A turntable's drive, about 105 kg with its motor, hangs under a steel deck from one plate. Moving this plate sets the backlash of the pinion. Datum: pinion axis and the deck's seat face.

- The seat is a pad 226 mm in x by 248 mm in y, with 22 mm corner radii, sunk 1 mm into the deck.
- The deck has four M16 threads, 150 mm apart in x and 180 mm in y, for class 10.9 screws at 200 N m.
- The plate must shift 4 mm each way in x, then stay put.
- Two M12 jack screws push on its edge along x, at y = ±50, 13 mm below the seat.
- The drive's bearing tube, 127 mm outside, passes through the plate and is carried by it.
- When the clutch slips, the teeth push sideways with 15 kN in either direction, and the reducer twists the plate with 720 N m.
- Volume: 60 a year.

The plate has to slide for setting and then hold by friction. Four slots, 18 mm wide and 26 mm long, give the 4 mm each way. At 200 N m each screw clamps with about 200 / (0.2 x 0.016) = 62 kN, so four hold 4 x 62 x 0.15 = 37 kN. Against this stand 15 kN from the teeth and 720 / 0.117 = 6 kN from the twist.

It is laser-cut from S235 and welded to the bearing tube, which sits in a 127.3 mm hole. The seat is milled after welding, square to the bearing's bore, so that the pinion stands parallel to its gear.

It measures 210 x 240 mm, which keeps it inside the pad over its whole travel. At 18 mm thick, its edge covers the jack screws' axis by 5 mm; a 12 mm plate would end 1 mm above it.

CAD program (FreeCAD, mm):

```python
"""Drive plate. The pinion's axis is x = y = 0; z = 0 is the lower face, and the face against the deck's seat is z = 18."""

import FreeCAD as App
import Part
from FreeCAD import Vector

DRIVE_L = 210
DRIVE_W = 240
DRIVE_T = 18
DRIVE_HOLES = (150, 180)
DRIVE_SLIDE = 4
TUBE_D = 127
TUBE_HOLE = TUBE_D + 0.3


def corners(pitches, centre=(0, 0)):
    return [(centre[0] + i * pitches[0] / 2, centre[1] + j * pitches[1] / 2) for i in (-1, 1) for j in (-1, 1)]


def slot(x, y, separation, width, height):
    """A slot along x, centred on (x, y), standing on z = 0."""
    a, r = separation / 2, width / 2
    edges = [
        Part.LineSegment(Vector(x - a, y - r, 0), Vector(x + a, y - r, 0)),
        Part.Arc(Vector(x + a, y - r, 0), Vector(x + a + r, y, 0), Vector(x + a, y + r, 0)),
        Part.LineSegment(Vector(x + a, y + r, 0), Vector(x - a, y + r, 0)),
        Part.Arc(Vector(x - a, y + r, 0), Vector(x - a - r, y, 0), Vector(x - a, y - r, 0)),
    ]
    wire = Part.Wire([e.toShape() for e in edges])
    return Part.Face(wire).extrude(Vector(0, 0, height))


piece = Part.makeBox(DRIVE_L, DRIVE_W, DRIVE_T, Vector(-DRIVE_L / 2, -DRIVE_W / 2, 0))
piece = piece.makeFillet(20, [e for e in piece.Edges if e.BoundBox.ZLength > DRIVE_T / 2])
piece = piece.cut(Part.makeCylinder(TUBE_HOLE / 2, DRIVE_T))
for x, y in corners(DRIVE_HOLES):  # slots to set the backlash
    piece = piece.cut(slot(x, y, 2 * DRIVE_SLIDE, 18, DRIVE_T))

result = piece
Part.show(result)
```
